Under the oil of a 400 kVA transformer, one rigid conductor takes 577 A from the middle coil to the foot of its bushing. All positions are from the middle of the joint with the coil's lead, a copper bar 40 mm wide. The other joint, with a flexible link 40 mm wide, lies 337.5 mm to the right and 120 mm up. An insulating board behind holds the conductor with M8 bolts at 80 and 312.5 mm right, both 60 mm up. One phase runs above it, from 100 mm up, and ends 262.5 mm right; another starts 316 mm right and runs below it, up to 20 mm. Keep 12 mm from both. A short circuit of 26 kA peak pushes it up or down with 2.3 N/mm. One per transformer, 300 a year.

Both joints and the board lie in one plane, so the bar can be flat: a step-shaped strip, laser-cut from 6 mm copper plate, with no bends to go out of true.

It is 40 mm wide, like the parts it joins. That gives 240 mm² and 2.4 A/mm², rising to 3.1 for a short way beside each bolt hole. The level run lies 60 mm up, midway between the other phases, and keeps 20 mm from each.

The short-circuit force acts in the plane of the plate, where the bar is stiffest. Between bolts 232.5 mm apart, the moment is 2.3 × 232.5² / 8 = 15.5 N m, or about 10 MPa.

Both ends run 20 mm past their joint's middle, for a full 40 × 40 mm lap to braze. The corners turn on a 25 mm centre-line radius, and the bolt holes are 9 mm.

CAD program (OpenSCAD, mm):

```openscad
// Link bar L2.

$fn = 96;
eps = 0.01;

CLEAR = 9;  // M8
LV_OPENING = [620, 1815];
LV_MID = (LV_OPENING[0] + LV_OPENING[1]) / 2;
TANK_X = 700;
MAIN_X = LV_MID - 180;
LEAD_W = 40;
LEAD_T = 6;
LINK_Z = [120, 60];  // top and run, from the lap at the foot
LINK_BOLTS = [for (x = [780, MAIN_X - 25]) [x - TANK_X, LINK_Z[1]]];

run = LINK_Z[1];
top = [MAIN_X - TANK_X, LINK_Z[0]];
radius = LEAD_W / 2 + 5;  // of the bends, on the centre line

function arc(centre, r, from, to) =
    let (steps = $fn / 4)
    [for (i = [0 : steps])
        let (a = from + (to - from) * i / steps)
        centre + r * [cos(a), sin(a)]];

// One edge of the bar, d to the left of the centre line, from foot to top
function edge(d) = concat(
    [[-d, -LEAD_W / 2]],
    arc([radius, run - radius], radius + d, 180, 90),
    arc([top[0] - radius, run + radius], radius - d, 270, 360),
    [[top[0] - d, top[1] + LEAD_W / 2]]
);

function reversed(points) = [for (i = [len(points) - 1 : -1 : 0]) points[i]];

module bar() {
    polygon(concat(edge(LEAD_W / 2), reversed(edge(-LEAD_W / 2))));
}

module drill(points, d, depth) {
    for (p = points)
        translate([p[0], p[1], -eps])
            cylinder(d = d, h = depth + 2 * eps);
}

translate([0, LEAD_T, 0])
    rotate([90, 0, 0])
        difference() {
            linear_extrude(LEAD_T) bar();
            drill(LINK_BOLTS, CLEAR, LEAD_T);
        }
```
